A propeller of 133 mm diameter drives an underwater vehicle ahead and needs a duct round it, both to add thrust and to keep driftwood off the blades.

Measure along the axis from the plane of the mounting screws, positive aft. Four arms end there on a 135.4 mm circle, 10 mm thick, with M4 threads 16 mm deep in their ends. The blades are centred at +25 mm. A metal exit ring, 148 mm outside and 136 mm inside, starts at +73 mm and must be held by the duct. It has two opposite M4 threads at +81 mm, midway between arms.

Ahead, a wing and the thruster's holder end at −39 mm; beside the duct, the wing and a guard rail stay 95 mm or more from the axis. Expect knocks of 100 N. The duct is flooded, in fresh water down to 400 m. Make four a year.

The duct is a plain round body, so it can be turned, and four a year don't justify a mould. Hollow ABS rod saves boring out the middle. ABS is hardly heavier than water and doesn't corrode.

The bore is 136 mm, which leaves 1.5 mm at the blade tips. The duct is 120 mm long, from 31 mm ahead of the screws to 89 mm behind, so the blades run well inside. The inlet is 186 mm across, inside the guard rail's reach. That gives a 25 mm wall, which has room for a 20 mm radius on the inner lip to lead water in smoothly. The outside then tapers to 162 mm.

At the back a recess of 148.2 mm takes the first 16 mm of the exit ring, so its bore continues the duct's. Nearly 7 mm of wall remains round it. All six screws are countersunk, so no head stands in the flow.

CAD program (build123d, mm):

```python
"""Surge duct. z points aft, and the plane of the mounting screws lies at z = 9."""

import math
from functools import cache
from build123d import *

SURGE_BORE, SURGE_INLET_D, SURGE_EXIT_D, SURGE_DUCT_Z = 136, 186, 162, (-22, 98)
EXIT_RING_D = 148
EXIT_RING_Z = (82, 160)
EXIT_SCREW_Z = 90
CAN_FLANGE = 4
SPIDER_T = 10
SPIDER_Z = CAN_FLANGE + SPIDER_T / 2
CLEARANCE = {3: 3.4, 4: 4.5, 5: 5.5, 6: 6.6, 8: 9, 12: 13}


def facing(origin, z_dir, x_dir=None):
    return Location(Plane(origin, x_dir=x_dir, z_dir=z_dir))


def polar(radius, angle):
    return radius * math.cos(math.radians(angle)), radius * math.sin(math.radians(angle))


def spaced(count, start=0):
    return [start + 360 / count * k for k in range(count)]


def radial(radius, z, angles):
    """Seats on a cylinder that face outward, with their x along its axis."""
    return [facing((*polar(radius, angle), z), (*polar(1, angle), 0), (0, 0, 1)) for angle in angles]


def outline(*corners, plane=Plane.XY):
    """A polygon of (x, y) corners; a third number chamfers that corner, or rounds it if negative."""
    points = [corner[:2] for corner in corners]
    if sum(a[0] * b[1] - b[0] * a[1] for a, b in zip(points, points[1:] + points[:1])) < 0:
        points.reverse()
    with BuildSketch(plane) as sketch:
        Polygon(*points, align=None)
        for x, y, edge in (corner for corner in corners if len(corner) > 2):
            vertex = sketch.vertices().sort_by_distance((x, y, 0))[0]
            if edge > 0:
                chamfer(vertex, edge)
            else:
                fillet(vertex, -edge)
    return sketch.sketch


def section(*corners):
    """Half the section of a round piece, from (diameter, z) corners."""
    return outline(*[(d / 2, *rest) for d, *rest in corners], plane=Plane.XZ)


@cache
def turned(*corners):
    with BuildPart() as part:
        revolve(section(*corners), Axis.Z)
    return part.part


def countersink(d, depth):
    """A clearance hole for an ISO 10642 screw, whose head then lies flush."""
    rim, hole = 2.24 * d, CLEARANCE[d]
    add(turned((0, 1), (rim + 2, 1), (hole, (hole - rim) / 2), (hole, -depth), (0, -depth)), mode=Mode.SUBTRACT)


SPIDER_ANGLES = spaced(4, 45)


def duct_seats(inlet, outlet, ends, z, angles):
    """Seats just under the tapered outside of a duct."""
    return radial((inlet + (outlet - inlet) * (z - ends[0]) / (ends[1] - ends[0])) / 2 - 0.5, z, angles)


SURGE_DUCT_SEATS = duct_seats(SURGE_INLET_D, SURGE_EXIT_D, SURGE_DUCT_Z, SPIDER_Z, SPIDER_ANGLES)
EXIT_RING_SEATS = duct_seats(SURGE_INLET_D, SURGE_EXIT_D, SURGE_DUCT_Z, EXIT_SCREW_Z, spaced(2, 90))


@cache
def make_surge_duct():
    (front, back), recess = SURGE_DUCT_Z, EXIT_RING_D + 0.2
    with BuildPart() as part:
        revolve(section((SURGE_BORE, front, -20), (SURGE_INLET_D, front, -3), (SURGE_EXIT_D, back, -2), (recess, back, 0.8), (recess, EXIT_RING_Z[0]), (SURGE_BORE, EXIT_RING_Z[0])), Axis.Z)
        with Locations(*SURGE_DUCT_SEATS):
            countersink(4, 26)
        with Locations(*EXIT_RING_SEATS):
            countersink(4, 10)
    return part.part


result = make_surge_duct()
```
